The hand cranks of a therapy trainer share one shaft, driven by a belt pulley between its bearings. Distances are from the mid-plane, left positive.

- Bearings: 12 × 24 × 6, centred at ±38.5 mm. Their inner rings are 15.8 mm across.
- Pulley: 15 mm bore, from -7 to +15 mm, slid on from the right, with a 5 × 5 × 14 round-ended key. It must not drift left; an M4 set screw in its hub, tightened on the shaft, keeps it from drifting right.
- Cranks: 12 mm bore. Each hub begins 58 mm out; a retaining washer seats 70 mm out and must pull the crank home. Keys are 4 × 4 × 10, square-ended, and both keyways face the same way when the cranks are opposed.
- Loose sleeves fill the gap between bearings and cranks.
- Load: 100 N on a hand pin, 97 mm out at 98 mm radius; 10 N m from the pulley.
- 300 a year, indoors, no lubrication.

The bores fix most diameters, so the work lies in the steps. From the middle outward the shaft goes from 15 mm to 12 mm at ±35.5 mm, where each bearing's inner ring finds a shoulder. An 18 mm collar from +15 to +19 mm stops the pulley.

The ends reach 69.5 mm, half a millimetre short of the washer's seat. The M5 screw in each end therefore pulls on the crank and not on the shaft.

The weakest place is the crank's keyseat. There 100 N gives about 4 N m of bending and 9.8 N m of torque, roughly 65 MPa combined. C45 carries that easily, and alloy steel would gain nothing.

It is turned from bar, and the bearing seats are ground in line, 0.01 mm over size for a light press. All three keyseats lie along one line, so they are milled without turning the shaft. Blackening protects it without adding thickness to the fits.

The part in CadQuery (millimetres):

```python
"""Arm shaft."""

import cadquery as cq

PITCH = {3: 0.5, 4: 0.7, 5: 0.8, 6: 1, 8: 1.25, 10: 1.5}
EDGE = 0.5  # lead-in chamfer
TIGHT = 0.01  # a bearing's interference on its shaft (k5)
RIM_W = 14
B6901 = (12, 15.8, 24, 6)
KEY_5 = (5, 14, 3, "A")
ARM_CRANK_KEY = (4, 10, 2.5, "B")
ARM_IN = 36
ARM_PLATE_T = 4
ARM_OUT = ARM_IN + ARM_PLATE_T
ARM_BELT_Y = (-22, 8)
ARM_CRANK_IN = 58
ARM_CRANK_T = 16


def stepped(start, *lands, ends=EDGE):
    """Corners (diameter, z) of a row of (diameter, z of its end), with the edges at both ends chamfered."""
    points = []
    for d, end in lands:
        points += [(d, start), (d, end)]
        start = end
    (d0, z0), (d1, z1) = points[0], points[-1]
    return [(d0 - 2 * ends, z0), (d0, z0 + ends), *points[1:-1], (d1, z1 - ends), (d1 - 2 * ends, z1)]


def half_section(outside):
    corners = [(0, outside[0][1]), *[(d / 2, z) for d, z in outside], (0, outside[-1][1])]
    return cq.Workplane("XZ").polyline(corners).close()


def key_place(key, d, z):
    return cq.Plane(origin=(0, d / 2 - key[2], z), xDir=(0, 0, 1), normal=(0, 1, 0))


def keyseat_length(key):
    return key[1] + key[0] * (key[3] == "B")


def keyseat(key, d, z):
    return cq.Workplane(key_place(key, d, z)).slot2D(keyseat_length(key), key[0]).extrude(key[0])


END_THREAD = 14
SEAT_12 = B6901[0] + TIGHT
ARM_BEARING_IN = ARM_OUT + 1.5 - B6901[3]
ARM_SHAFT_END = ARM_CRANK_IN + ARM_CRANK_T - 4.5
ARM_SEAT = ARM_BELT_Y[1] + RIM_W / 2
ARM_SHAFT = stepped(
    -ARM_SHAFT_END,
    (11.98, -ARM_OUT - 2),
    (SEAT_12, -ARM_BEARING_IN),
    (14.98, ARM_SEAT),
    (18, ARM_SEAT + 4),
    (15, ARM_BEARING_IN),
    (SEAT_12, ARM_OUT + 2),
    (11.98, ARM_SHAFT_END),
)
ARM_KEYS = [
    (ARM_CRANK_KEY, 12, -ARM_CRANK_IN - 6.3),
    (KEY_5, 15, ARM_BELT_Y[1] - 4),
    (ARM_CRANK_KEY, 12, ARM_CRANK_IN + 6.3),
]
thread = 5

piece = half_section(ARM_SHAFT).revolve(360, (0, 0, 0), (0, 1, 0))
for key in ARM_KEYS:
    piece = piece.cut(keyseat(*key))

# a blind thread is drilled three pitches deeper
drill = round(thread - PITCH[thread], 1)
for end in (">Z", "<Z"):
    piece = (
        piece.faces(end)
        .workplane(origin=(0, 0, 0))
        .cboreHole(drill, thread, END_THREAD, END_THREAD + 3 * PITCH[thread])
    )

result = piece
```
